On a delivery robot's left flank the body shells meet in an upright seam with a row of screws on each side, and we want a trim piece that hides both and frames the stop button, 2,000 a year. It lies in a round-ended bed 365.2 mm long, 39.2 wide and 1.5 deep, centred 575 mm above the floor, on a body that is a cylinder of 204 mm radius above 608 mm and flares out below that in a hollow arc of 2.2 m radius. The button's mushroom head is 29 mm across, 690 mm above the floor; its underside stands 1.2 mm proud of the body, and a press sends it 3 mm in. The screw heads are sunk below the bed, and a technician must be able to get at them.

The piece is a thin skin that follows the body's surface, curved across and flaring at its lower end. A flat strip would spring away from the bed, so it is moulded to shape, in black ABS.

It measures 364 × 38 mm, which leaves 0.6 mm all round in the bed. That gap takes the stub of the gate, so the edge needs no trimming by hand. The skin is 1.35 mm thick; on thin double-sided tape its face ends 0.1 mm below the body, where nothing can catch it. Tape holds it because screws would show, and it can be peeled off to reach the seam.

A 32 mm hole clears the mushroom by 1.5 mm when the strip is centred, and by 0.9 mm with the strip hard against one side of its bed. A 30 mm hole would clear it by only 0.5 mm. That is too little: the strip can lie 0.6 mm off centre in its bed, and the pressed mushroom would then strike the hole's edge after 1.3 of its 3 mm, and might not stop the robot. Fully pressed, the mushroom ends 0.3 mm below the bed's floor, in the shells' own opening, which is 30 mm wide. The shells' designer is asked to widen that to 32 mm too, so that it gives the mushroom as much room and doesn't show as a rim inside the hole. Beside the strip's hole only 3 mm of material remain on each side, so the gate is placed toward these webs, to fill them while the plastic is hot.

The part in build123d (millimetres):

```python
"""Stop strip."""

import math
from functools import cache
from build123d import *

Y = Vector(0, 1, 0)
Z = Vector(0, 0, 1)
FAR = 1200
RING_Z = 214
RING_TOP = 234
SILL_Z = 608
FLARE_R = 236
COAT_R = 204
STRIP_Z, STRIP_LENGTH, STRIP_WIDTH, STRIP_T, TAPE = 575, 364, 38, 1.4, 0.1
STOP_Z, STOP_HEAD = 690, 29  # the stop's mushroom stands 9 proud of the left strip


def at(point, way=Z, x_dir=None):
    """A place at point, with its z along way."""
    return Plane(point, x_dir=x_dir, z_dir=way).location


def block(xs, ys, zs, mode=Mode.ADD):
    with Locations((sum(xs) / 2, sum(ys) / 2, sum(zs) / 2)):
        Box(abs(xs[1] - xs[0]), abs(ys[1] - ys[0]), abs(zs[1] - zs[0]), mode=mode)


def keep(xs=(-FAR, FAR), ys=(-FAR, FAR), zs=(-FAR, FAR)):
    block(xs, ys, zs, Mode.INTERSECT)


def rods(points, way, d, length, mode=Mode.ADD):
    with Locations(*[at(p, way) for p in points]):
        Cylinder(d / 2, length, align=(Align.CENTER, Align.CENTER, Align.MIN), mode=mode)


def holes(points, way, d, depth):
    rods(points, way, d, depth, Mode.SUBTRACT)


FLARE_ARC = ((SILL_Z - RING_TOP) ** 2 + (FLARE_R - COAT_R) ** 2) / (2 * (FLARE_R - COAT_R))


def coat_radius(z):
    """Straight above the door's sill, a hollow arc below it."""
    return COAT_R + FLARE_ARC - math.sqrt(FLARE_ARC ** 2 - max(SILL_Z - z, 0) ** 2)


@cache
def flare(inset, bore=0):
    low, middle, high = RING_Z, 420, 920
    with BuildPart() as part:
        with BuildSketch(Plane.XZ):
            with BuildLine():
                arc = ThreePointArc(*[(coat_radius(z) - inset, z) for z in (low, middle, SILL_Z)])
                Polyline(arc @ 1, (COAT_R - inset, high), (bore, high), (bore, low), arc @ 0)
            make_face()
        revolve(axis=Axis.Z)
    return part.part


def strip_prism(grow):
    with BuildPart() as part:
        with BuildSketch(Plane.YZ), Locations((0, STRIP_Z)):
            SlotOverall(STRIP_LENGTH + 2 * grow, STRIP_WIDTH + 2 * grow, rotation=90)
        extrude(amount=300, both=True)
    return part.part


button_z = STOP_Z
button_head = STOP_HEAD

with BuildPart() as part:
    add(strip_prism(0), rotation=(0, 0, 90))
    add(flare(TAPE), mode=Mode.INTERSECT)
    add(flare(STRIP_T + TAPE / 2), mode=Mode.SUBTRACT)
    keep(ys=(-FAR, 0))
    holes([(0, 0, button_z)], -Y, button_head + 3, 250)  # clears the pressed mushroom wherever the strip lies in its bed

result = part.part
```
